- Job: the blue face of a toy robot, showing two eyes and letting a flashing light through.
- Datum: x = 0 is the toy's middle, y = 0 the body's seam with the front toward -y, z = 0 the floor.
- Seat: a recess 1.1 mm deep in the curved helmet, which is about 57 mm wide. The recess spans about x ±22.5, from z 115.7 to 138.3, with an arched top and a round chin.
- Fixing holes: two, 2.2 mm across, along y at x ±17, z 130. Their inner faces lie at y -19 and can be reached from inside.
- Light: an LED on the middle line at z 127.6, behind a window 26 mm wide and 14 mm high.
- Use: indoors; fingernails pick at the edge.
- Number: 100,000 a year.

The face has to pass light, follow the helmet and give a nail nothing to lift. I mould it in tinted clear ABS as a curved shell 1.2 mm thick. In its 1.1 mm recess the edge stands only about 0.1 mm proud.

Two 2 mm pegs run straight back along y. They release with the mould even though the lens is curved, and they drop into the helmet's holes. Their ends are melted into heads 3.2 mm across, which cannot pass the 2.2 mm holes, so no glue creeps across the clear face.

The eyes are drawn in relief, which saves printing. Oval rings and 5.2 mm pupils stand 0.5 mm above the surface at x ±8. A 0.7 mm bead runs round both as a goggle line. All of it faces forward, so one straight opening of the mould forms it. But for the outer 0.8 mm of their rings, the eyes lie in front of the window, where the LED lights them from behind.

CAD program (CadQuery, mm):

```python
"""Visor."""

import math
import cadquery as cq

LEAN = 2.5  # draft of the sculpted walls at the seam
HEAD = [(97, 13, 10, 2, 10, 2), (102, 15.8, 14, 2, 13, 2), (107, 19.8, 19.8, 2.1, 17.5, 2), (112, 23.6, 24.8, 2.2, 22, 2),
        (118, 26.4, 27.4, 2.3, 25.6, 2), (125, 28.1, 28.4, 2.3, 28.2, 2), (133, 28.6, 28.3, 2.3, 29.2, 2), (141, 27.8, 27, 2.2, 28.2, 2),
        (148, 25.7, 24.2, 2.1, 26, 2), (154, 21.6, 19.8, 2, 21.6, 2), (159, 14.8, 13, 2, 14.6, 2), (161.6, 7, 6, 2, 6.8, 2)]
LENS = 1.2
VISOR_TOP = [(-19.4, 135.9), (0, 138.2), (19.4, 135.9)]
VISOR_CHIN = [(22.4, 132.6), (21.9, 127.2), (18.6, 121.2), (11, 117.2), (0, 115.8)]
VISOR_SEAT = 1.1
VISOR_PEG = (17, 130, 19)
EYE_X, EYE_Z, EYE, PUPIL_D, EYE_RISE = 8, 127.6, (5.8, 5), 5.2, 0.5
GOGGLE, GOGGLE_BEAD = (31.6, 14, 6.4), 0.7  # width, height and corner of the bead round both eyes
PEG_D, PEG_HEAD_GROWTH, PEG_HEAD = 2, 1.2, 0.7  # heat-staked


def slope(degrees):
    return math.tan(math.radians(degrees))


def running(lengths):
    """Running total of the lengths, from 0."""
    run = [0]
    for length in lengths:
        run.append(run[-1] + length)
    return run


def span_at(run, s):
    """Index of the span of a running total that holds s."""
    return min(sum(r <= s for r in run), len(run) - 1) - 1


def eased(rows, step):
    """Rows at even steps, on curves that pass through the given ones without overshoot."""
    spans = [math.hypot(b[0] - a[0], max(abs(b[i] - a[i]) for i in (1, 2, 4))) for a, b in zip(rows, rows[1:])]
    rates = [[(v - u) / h for u, v in zip(a, b)] for a, b, h in zip(rows, rows[1:], spans)]
    inner = [[min((p + q) / 2, 3 * p, 3 * q, key=abs) * (p * q > 0) for p, q in zip(a, b)] for a, b in zip(rates, rates[1:])]
    slopes, run, count = [rates[0], *inner, rates[-1]], running(spans), round(sum(spans) / step)
    for i in range(count + 1):
        s = run[-1] * i / count
        k = span_at(run, s)
        t, h = (s - run[k]) / spans[k], spans[k]
        yield [(1 - t) ** 2 * ((1 + 2 * t) * a + t * h * p) + t * t * ((3 - 2 * t) * b + (t - 1) * h * q)
               for a, b, p, q in zip(rows[k], rows[k + 1], slopes[k], slopes[k + 1])]


def half_section(row, past, count):
    """Evenly spaced points round the front of a row, from seam to seam and a little past it."""
    z, half, depth, full = row[:4]
    quarter = [(half + slope(LEAN) * past, -past)]
    for k in range(91):
        c, s = math.cos(math.radians(k)), math.sin(math.radians(k))
        r = (c ** full + s ** full) ** (-1 / full)
        quarter.append(((half - slope(LEAN) * depth * r * s) * r * c, depth * r * s))
    run, points = running(map(math.dist, quarter, quarter[1:])), []
    for i in range(count + 1):
        s = run[-1] * i / count
        k = span_at(run, s)
        points.append([a + (b - a) * (s - run[k]) / (run[k + 1] - run[k]) for a, b in zip(quarter[k], quarter[k + 1])])
    return [cq.Vector(way * x, -y, z) for way, some in ((1, points), (-1, points[-2::-1])) for x, y in some]


def tangents(points):
    return [points[min(k + 1, len(points) - 1)] - points[max(k - 1, 0)] for k in range(len(points))]


def hull(rows, grow):
    """The front half of a sculpted body, lofted through its rows; grow offsets its surface."""
    past = 2 + len(rows) / 10 + rows[0][1] / 100
    net = [half_section(row, past, 10) for row in eased(rows, 3)]
    upward, wires = list(zip(*map(tangents, zip(*net)))), []
    for line, ups in zip(net, upward):
        moves = [up.cross(along).normalized() * grow for along, up in zip(tangents(line), ups)]
        if line is net[0] or line is net[-1]:
            moves = [cq.Vector(move.x, move.y, moves[0].z) for move in moves]
        for end in (0, -1):
            moves[end] = cq.Vector(moves[end].x, 0, moves[end].z)
        points = [point + move for point, move in zip(line, moves)]
        wires.append(cq.Wire.assembleEdges([
            cq.Edge.makeSpline(points, parameters=[float(k) for k in range(len(points))]),
            cq.Edge.makeLine(points[-1], points[0]),
        ]))
    return cq.Solid.makeLoft(wires)


def facing(y, z=0):
    """The workplane at y, seen from the front: its x and y are the toy's x and z."""
    return cq.Workplane("XZ", origin=(0, y, z))


def oblong(width, height, corner):
    return facing(-18, EYE_Z).rect(width, height).extrude(22).edges("|Y").fillet(corner)


def visor_outline():
    brow = cq.Edge.makeThreePointArc(*[cq.Vector(x, z, 0) for x, z in VISOR_TOP])
    chin = cq.Edge.makeSpline([cq.Vector(x, z, 0) for x, z in VISOR_CHIN + [(-x, z) for x, z in VISOR_CHIN[-2::-1]]])
    right, left = [
        cq.Edge.makeSpline([a.positionAt(1), b.positionAt(0)], tangents=[a.tangentAt(1), b.tangentAt(0)])
        for a, b in ((brow, chin), (chin, brow))
    ]
    return cq.Sketch().face(cq.Wire.assembleEdges([brow, right, chin, left])).clean()


def visor_pegs():
    x, z, depth = VISOR_PEG
    return facing(-depth, z).pushPoints([(x, 0), (-x, 0)])


back = 0.03 - VISOR_SEAT
eye_places = [(EYE_X, 0), (-EYE_X, 0)]
eyes = (
    facing(-18, EYE_Z)
    .pushPoints(eye_places).ellipse(*EYE)
    .pushPoints(eye_places).ellipse(EYE[0] - 1.2, EYE[1] - 1.2)
    .extrude(22)
    .union(facing(-18, EYE_Z).pushPoints(eye_places).circle(PUPIL_D / 2).extrude(22))
)
goggle = oblong(*GOGGLE).cut(
    oblong(GOGGLE[0] - 2 * GOGGLE_BEAD, GOGGLE[1] - 2 * GOGGLE_BEAD, GOGGLE[2] - GOGGLE_BEAD)
)
seat = cq.Workplane(obj=hull(HEAD, back)).cut(visor_pegs().circle(PEG_D / 2).extrude(40 - VISOR_PEG[2]))

visor = (
    facing(-10).placeSketch(visor_outline()).extrude(30)
    .intersect(cq.Workplane(obj=hull(HEAD, back + LENS)))
    .union(eyes.union(goggle).intersect(cq.Workplane(obj=hull(HEAD, back + LENS + EYE_RISE))))
    .cut(seat)
    .union(visor_pegs().circle((PEG_D + PEG_HEAD_GROWTH) / 2).extrude(-PEG_HEAD))
)

result = visor
```
